- One half of the housing in which a drone's landing leg folds; 400 a year.
- Datum: leg pivot, x outward, z up, depth from the joint face (mm).
- Frame underside at z 28.5, with M3 screws at x -20 and 1.5, depth 11. On one side of the drone a 5.7 mm screw head stands 1.65 proud at x -5.5, depth 11.
- The leg fills depth 0-9.1 and swings 70° on a 5 mm pin in a 7 mm bush. Its lever must land at z -13.8, just past full swing.
- M4 lead screw at x -11. Its 9 x 4 collar, from z 22.6 up, pulls down with 450 N. Gear motor 12 x 10 x 24 hangs below z -9.
- Slide block 6 x 6 x 4, corners rounded 0.8, depth 9.3-13.3, travels z 12.2 to -4.4 and pushes sideways with 500 N.
- Switch board 40 x 9.6 x 1.6 stands at x -21.3, centre z 3.9.
- The other half has M2.5 threads at (-1, -17) and (-23.5, -26).

The leg, the lead screw and its motor lie across the joint face, so their pockets open to that face and are milled in one set-up from 15 mm of 6061. That keeps pivot, screw and guide true to each other.

The main room is 9.5 mm deep, 0.4 mm clear of the leg, and leaves a 5.5 mm wall for the bush. Its floor at z -13.8 is the emergency stop. The block's guide is cut on to 13.45 mm deep and 6.15 mm wide. It holds 3.8 mm of the block's depth, over the 4.4 mm flat between its corners, so 500 N gives 500 / (4.4 x 3.8) = 30 MPa.

The collar sits in a slot 4.2 mm high, which leaves 0.2 mm of end play, and bears on a ledge of about 21 mm²: 450 / 21 = 21 MPa.

Two M3 threads enter the top, with a 6.2 mm recess between them for the frame's screw head, so one cheek suits both sides of the drone. A 4.5 mm hole lets grease in. A slit is cut below it.

CAD program (CadQuery, mm):

```python
"""Plain cheek."""

from math import radians, tan
import cadquery as cq

CORNERS = [(1, 1), (-1, 1), (-1, -1), (1, -1)]
PITCH = {2: 0.4, 2.5: 0.45, 3: 0.5, 4: 0.7}
CLEAR = {2: 2.2, 2.5: 2.7, 3: 3.2, 4: 4.3}
LEAD_IN = 0.3
ARM_Z, HUB_GAP, PLATE_T = 402, 35, 2
FLOOR_Z = ARM_Z - HUB_GAP / 2
BELLY_Z = FLOOR_Z - PLATE_T
SPACERS = [(sx * x, sy * y) for x, y in ((25.5, 74), (111, 25)) for sx, sy in CORNERS]
PIVOT_X = 116.5
PIVOT_Z = 354
LEG_SWING = 70
CHEEK_T = 15
CHEEK_BACK = -26.5
ROOM_W = 19
FORK_GAP = 10.6
BUSH_D = 7
CHEEK_TOP = BELLY_Z - PIVOT_Z
CHEEK = [(CHEEK_BACK, CHEEK_TOP), (7.5, CHEEK_TOP), (15.5, 2, 6), (13.5, -14, 6), (0.5, -24, 5.5), (0.5, -37.5, 2), (CHEEK_BACK, -37.5, 2)]
CHEEK_BOLTS, CHEEK_TAPS, CHEEK_TAP_Y = [(-1, -17), (-23.5, -26)], (-20, 1.5), 11
CHEEK_SLIT, CHEEK_SLIT_Z, GREASE_HOLE, GREASE_Z = (12, 2.8), -7, 4.5, 6
ROOM_BACK, ROOM_FLOOR, ROOM_TOP = -25, -13.8, 20.4  # just past the up switch the lever lands on this floor, which keeps the skid out of the propellers
SCREW_X = -11
LEVER_ANGLE = 48
NUT_D = 9
SLIDER = 6
SLIDER_T = 4
OVERRUN = 1
SLIDER_YS, SLIDER_PLAY = (FORK_GAP / 2 - 0.05, FORK_GAP / 2 + SLIDER_T), 0.15  # the two cheeks' guides line up within 0.07
NUT_Z = -SCREW_X * tan(radians(LEVER_ANGLE))
NUT_STROKE = NUT_Z - SCREW_X * tan(radians(LEG_SWING - LEVER_ANGLE))
STROKE_Z = NUT_Z - NUT_STROKE / 2
N20, N20_Z, N20_TAIL = (12, 10, 24), -9, 3.2  # N20 gear motor, and the room for the boss, tabs and leads on its end cap
THRUST_D, THRUST_H, THRUST_Z = 9, 4, 22.6  # the lead screw hangs from this collar, so no landing load reaches the gearbox
THRUST_PLAY = 0.2  # the collar's end play in each cheek
LIMIT_BOARD = (40, 9.6, 1.6)
SWITCH = (8.6, 3, 4.8)
SWITCH_GAP = 0.2
LIMIT_X = SCREW_X - NUT_D / 2 - SWITCH_GAP - SWITCH[2] - LIMIT_BOARD[2]


def outline(points):
    """A closed wire through (x, z) corners; a third number rounds that corner."""
    corners, ends = [cq.Vector(*p[:2]) for p in points], []
    for k, (corner, point) in enumerate(zip(corners, points)):
        back, on = (corners[k - 1] - corner).normalized(), (corners[(k + 1) % len(corners)] - corner).normalized()
        cut = point[2] / tan(back.getAngle(on) / 2) if len(point) > 2 else 0
        ends.append((corner + back * cut, corner + on * cut, cut))
    wire = cq.Workplane("XZ").moveTo(ends[0][1].x, ends[0][1].y)
    for start, end, cut in ends[1:] + ends[:1]:
        wire = wire.lineTo(start.x, start.y)
        if cut:
            wire = wire.tangentArcPoint((end.x, end.y), relative=False)
    return wire.close()


def block(xs, ys, zs):
    size = [abs(b - a) for a, b in (xs, ys, zs)]
    return cq.Workplane("XY").box(*size, centered=False).translate((min(xs), min(ys), min(zs)))


def inward(x, z):
    """The cheek's inner face, centred on (x, z); extrusions run into the cheek."""
    return cq.Workplane("XZ", origin=(x, 0, z))


cap = N20_Z - N20[2]
room = [(ROOM_BACK, ROOM_FLOOR, 3.2), (2.5, ROOM_FLOOR, 3), (4, -26), (25, -26), (25, ROOM_TOP), (ROOM_BACK, ROOM_TOP, 3.2)]
cheek = outline(CHEEK).extrude(CHEEK_T).cut(outline(room).extrude(ROOM_W / 2))

motor = (
    cq.Sketch()
    .push([(SCREW_X, N20_Z - N20[2] / 2)])
    .rect(N20[0] + 0.2, N20[2] + 0.8)
    .reset()
    .push([(SCREW_X - N20[0] / 2, cap + 1.25), (SCREW_X + N20[0] / 2, cap + 1.25)])
    .circle(1.65)
    .reset()
    .clean()
)
cheek = cheek.cut(cq.Workplane("XZ").placeSketch(motor).extrude(N20[1] / 2 + 0.1))
lead_way = [(-21, N20_Z), (-21, cap - N20_TAIL, 3), (SCREW_X + 5.5, cap - N20_TAIL, 1.6), (SCREW_X + 5.5, N20_Z)]
cheek = cheek.cut(outline(lead_way).extrude(2.8))

cheek = cheek.cut(block((SCREW_X - 2.3, SCREW_X + 2.3), (0, -2.3), (N20_Z - 1, THRUST_Z)))
cheek = cheek.cut(
    inward(SCREW_X, THRUST_Z + THRUST_H / 2)
    .slot2D(THRUST_D + THRUST_H + THRUST_PLAY, THRUST_H + THRUST_PLAY)
    .extrude(THRUST_D / 2 + 0.1)
)
cheek = cheek.cut(
    inward(LIMIT_X + LIMIT_BOARD[2] / 2, STROKE_Z)
    .slot2D(LIMIT_BOARD[0] - 0.4 + LIMIT_BOARD[2] + 0.1, LIMIT_BOARD[2] + 0.1, 90)
    .extrude(LIMIT_BOARD[1] / 2 + 0.1)
)
cheek = cheek.cut(block((CHEEK_BACK, ROOM_BACK), (0, -2.8), (STROKE_Z - 3, STROKE_Z + 6)))  # the lead leaves here
cheek = cheek.cut(
    inward(SCREW_X, STROKE_Z)
    .rect(SLIDER + SLIDER_PLAY, NUT_STROKE + SLIDER + 2 * OVERRUN + 1)
    .extrude(SLIDER_YS[1] + SLIDER_T + SLIDER_PLAY)
    .edges("|Y")
    .fillet(1.6)  # guides the nut
)
cheek = cheek.cut(inward(SCREW_X, CHEEK_SLIT_Z).slot2D(*CHEEK_SLIT, 90).extrude(CHEEK_T))
cheek = cheek.cut(inward(SCREW_X, GREASE_Z).circle(GREASE_HOLE / 2).extrude(CHEEK_T))

# the pivot's bore with its lead-in, and the bolts, from the outer face
cheek = (
    cheek.copyWorkplane(cq.Workplane("XZ", origin=(0, -CHEEK_T, 0)))
    .pushPoints([(0, 0)])
    .cskHole(BUSH_D, BUSH_D + 2 * LEAD_IN, 90)
    .pushPoints(CHEEK_BOLTS)
    .cboreHole(CLEAR[2.5], 5, 2)
)

# blind threads, drilled two pitches deeper
cheek = (
    cheek.copyWorkplane(cq.Workplane("XY", origin=(0, 0, CHEEK_TOP)))
    .pushPoints([(x, -CHEEK_TAP_Y) for x in CHEEK_TAPS])
    .cboreHole(3 - PITCH[3], 3, 7, 7 + 2 * PITCH[3])
    .pushPoints([(SPACERS[4][0] - PIVOT_X, -CHEEK_TAP_Y)])
    .hole(6.2, 2)  # clears a spacer's screw
)

result = cheek
```
